- One of two runners on which a crop-spraying drone lands.
- Datum: the runner's middle.
- Two leg fittings, centred 74 mm either side of it, each with an 18.1 mm eye, 26 mm long. An M3 bolt crosses each eye at its centre, 20° off horizontal.
- Outboard of each fitting goes a soft sleeve, 148 mm long, made to stretch over 18 mm. The runner must support it to its end.
- Worst landing: the whole laden weight, 253 N, on one end.
- Mud, wet crops and fertiliser.
- 400 a year; users replace bent ones.

The bad case is a landing on one tip. The tip stands 149 mm beyond the fitting, so the moment is 253 × 149 = 37.7 N m.

An 18 × 1.5 mm tube in 6061 has a section modulus of 296 mm³ and bears 127 MPa, about half its yield. It fits the 18.1 mm eyes straight from stock, without turning.

Length follows from what it carries: 74 mm to the fitting's centre, 13 mm to its face, 148 mm of sleeve and 1 mm of play. Doubled, that is 472 mm.

Two 3.4 mm holes pass through both walls at 162 and 310 mm from one end. They lie near the level where vertical bending is least, so they cost little strength. The tube is sawn, drilled in a jig and anodised. It is the same from either end, so a user can't fit it the wrong way round.

The part in OpenSCAD (millimetres):

```openscad
// Skid. It runs along z from one end at z = 0, so the brief's datum, its middle, is at z = 236. x lies along the bolts, 20° off horizontal.

$fn = 96;

SIDES = [1, -1];
CLEAR = 3.4;
LEAD_IN = 0.5;
SKID_LONG = 472;
LEG_Y = 74;
LEG_D = 18;
LEG_WALL = 1.5;

bore = LEG_D - 2 * LEG_WALL;
eps = 0.1;

module cross_hole(z, d) {
    translate([-d / 2 - LEAD_IN, 0, z])
        rotate([0, 90, 0])
            cylinder(d = CLEAR, h = d + 2 + LEAD_IN);
}

difference() {
    cylinder(d = LEG_D, h = SKID_LONG);
    translate([0, 0, -eps])
        cylinder(d = bore, h = SKID_LONG + 2 * eps);
    for (s = SIDES)
        cross_hole(SKID_LONG / 2 + s * LEG_Y, LEG_D);
}
```
